The balance cylinder of a robot arm needs a housing round its front half, to keep wood dust and knocks off two gas accumulators. It carries no pressure.

Inside lie, from one axis: a barrel 80 across in the middle, two accumulators 84 across with centres 96 above and below, and at the front a steel block 100 wide and 252 high.

The housing is 238 long. A flat plate lies against each end, and four M8 tie rods, 88 to each side and 88 above and below the axis, clamp the stack. The rods should be guided, so that they can't rattle against the accumulators. The rear half of the housing has the same section and must pass between two ears 260 apart. 300 a year.

A constant section with guides for four rods is a natural extrusion, and both halves of the housing can come from one die. Folded sheet would need guides welded in. 6063-T6 extrudes well in a hollow shape like this and takes powder coating.

The outline is a 240 mm square with a dome above and below, 300 mm high overall. The domes follow the accumulators and leave 6 mm over them; a plain box of that height would be bulkier at the corners. At 240 mm wide, the section passes between the ears with 10 mm to each side.

The wall is 6 mm. In each corner a round guide, 22 mm across, is tied to the wall by a short 8 mm rib. Its 10 mm hole stays as extruded: an M8 rod has 1 mm of play all round, enough for the die's tolerance, so nothing is drilled.

The piece is sawn to 238 mm and powder coated.

CAD program (FreeCAD, mm):

```python
"""Drum sleeve."""

import math
import FreeCAD as App
import Part
from FreeCAD import Vector


def corners(a, b):
    return [(-a, -b), (a, -b), (a, b), (-a, b)]


DRUM_W = 240
DRUM_H = 300
DRUM_DOME = 190
DRUM_CORNER = 32
DRUM_WALL = 6
DRUM_TO = 408
DRUM_SCREWS = corners(88, 88)
BAND_FROM, BAND_T = 150, 20  # a bulkhead between the drum's two lengths steadies the accumulators
TIE_ROD_WAY = 10  # ISO 273 coarse, since the ways are left as extruded

SLEEVE_FROM = BAND_FROM + BAND_T
SLEEVE_L = DRUM_TO - SLEEVE_FROM


def pierce(shape, points, d):
    """Round holes along the whole sleeve."""
    return shape.cut([Part.makeCylinder(d / 2, SLEEVE_L + 2, Vector(x, y, SLEEVE_FROM - 1)) for x, y in points])


def upright_edges(shape):
    return [e for e in shape.Edges if e.BoundBox.ZLength > SLEEVE_L / 2]


def drum_outline(inset=0):
    """A square with a dome above and below, which make room for the accumulators."""
    w = DRUM_W - 2 * inset
    square = Part.makeBox(w, w, SLEEVE_L, Vector(-w / 2, -w / 2, SLEEVE_FROM))
    square = square.makeFillet(DRUM_CORNER - inset, upright_edges(square))
    dome_y = (DRUM_H - DRUM_DOME) / 2
    domes = [Part.makeCylinder(DRUM_DOME / 2 - inset, SLEEVE_L, Vector(0, y, SLEEVE_FROM)) for y in (-dome_y, dome_y)]
    outline = square.multiFuse(domes).removeSplitter()
    nooks = [e for e in upright_edges(outline) if 10 < abs(e.CenterOfMass.x) < DRUM_W / 2 - DRUM_CORNER - 1]
    return outline.makeFillet(14 + inset, nooks)


def drum_sleeve():
    wall = drum_outline().cut(drum_outline(DRUM_WALL))
    boss = Part.makeCylinder(11, SLEEVE_L)
    boss = boss.fuse(Part.makeBox(DRUM_CORNER - 3, 8, SLEEVE_L, Vector(0, -4, 0))).removeSplitter()
    bosses = []
    for x, y in DRUM_SCREWS:
        turned = boss.rotated(Vector(0, 0, 0), Vector(0, 0, 1), math.degrees(math.atan2(y, x)))
        bosses.append(turned.translated(Vector(x, y, SLEEVE_FROM)))
    sleeve = wall.multiFuse(bosses).removeSplitter()
    return pierce(sleeve, DRUM_SCREWS, TIE_ROD_WAY)


result = drum_sleeve()
Part.show(result)
```
